- Carries the cooling fan at the bottom of a cabinet unit, and comes out downward with it for service while the unit hangs.
- Origin: x = 0 at the unit's centre, z = 0 at its mounting face; mm.
- Fan: 120 square, 0.3 kg, centred at (0, 63). Four M4 screws on a 105 square. Bore 115.6, hub 54. The blades run 3 mm above the plate.
- Ledges above the plate have M4 threads at x = ±91.5, z = 45 and 109, and start at z = 39.5.
- Limits: ears with inner faces at x = ±99.5 up to z = 37; back sheet at z = 1.5; next plate from z = 125.5.
- In the way out: cabinet bolts at x = ±78, with heads and washers up to 18 across, reaching z = 10.
- About 96 m³/h of cabinet air enters here. A 12 mm test finger must not reach the blades.
- Yearly need: 3,000.

Service decides this part: four screws, and plate and fan drop out together. I punch it flat from 1.5 mm galvanised sheet.

The cabinet bolts stand in its path, so the rear edge has a notch at each, 24 mm wide and open back from z = 13. That leaves 3 mm on either side of an 18 mm washer.

The air inlet is punched straight into the plate, which saves a separate finger guard. Its holes are 6 mm square; they stop the 12 mm shank of a test finger and hold its tip within the sheet. At a pitch of 7.8 mm the webs are 1.8 mm wide, still more than the sheet's thickness.

Holes 8 mm square would stop the shank too, but they don't make a safe finger guard. The test finger's tip, rounded to a radius of 4 mm, would enter them by almost 4 mm, and the blades run 4.5 mm behind the outer face. The half millimetre or so that is left can vanish in the tolerances of fan and sheet, and a soft fingertip goes deeper. At 6 mm square the tip enters only 1.4 mm, which leaves 3.1 mm to the blades.

The 148 holes form a ring that follows the fan's open annulus and leaves most of the hub's area closed, where no air passes. They open 5,328 mm², about two thirds of the annulus, so 96 m³/h enters at 5 m/s. A pitch of 8 mm would leave only 2 mm of sheet between the outermost holes and the rear edge; at 7.8 mm it is 3.4 mm, over twice the sheet's thickness.

CAD program (CadQuery, mm):

```python
"""Fan plate, drawn flat: y is the brief's z, the distance from the mounting face; z = 0 is the side against the ledges, and z points down."""

import math
import cadquery as cq

SIDES = (-1, 1)
T = 1.5  # sheet, and its inner bend radius
SIDE_X = 101
EAR_ROOT = 37
FIX_X = 78
CLEAR = {3: 3.4, 4: 4.5, 5: 5.5, 8: 9, 10: 11, 12: 13.5}
PLATE_X, PLATE_SCREW_X, SEAM_D = 100.5, 91.5, 125
REAR_SCREWS = (45, 109)
REAR_OUTLINE = [(SIDE_X - 2 * T - 0.5, 2), (SIDE_X - 2 * T - 0.5, EAR_ROOT + 1), (PLATE_X, EAR_ROOT + 1), (PLATE_X, SEAM_D - 0.5)]
BOLT_NOTCH = (24, 13)  # the fan plate passes the heads of the cabinet bolts
FAN_OUTLINE = [(FIX_X + s * BOLT_NOTCH[0] / 2, d) for s in SIDES for d in (BOLT_NOTCH[1], REAR_OUTLINE[0][1])[::s]] + REAR_OUTLINE
FAN_HOLES = 105
FAN_D = 63
GRILLE, GRILLE_PITCH = 6, 7.8  # holds the tip of a test finger within the sheet
GRILLE_AT = [(i * GRILLE_PITCH, FAN_D + j * GRILLE_PITCH) for i in range(-7, 8) for j in range(-7, 8) if 3.1 < math.hypot(i, j) < 7.3]


def mirrored(half):
    """A whole outline from its right half."""
    return half + [(-x, y) for x, y in reversed(half) if x]


plate = (
    cq.Workplane("XY")
    .polyline(mirrored(FAN_OUTLINE))
    .close()
    .pushPoints([(s * PLATE_SCREW_X, d) for s in SIDES for d in REAR_SCREWS])
    .circle(CLEAR[4] / 2)
    .pushPoints(GRILLE_AT)
    .rect(GRILLE, GRILLE)
    .pushPoints([(s * FAN_HOLES / 2, FAN_D + t * FAN_HOLES / 2) for s in SIDES for t in SIDES])
    .circle(CLEAR[4] / 2)
    .extrude(T)
)

result = plate
```
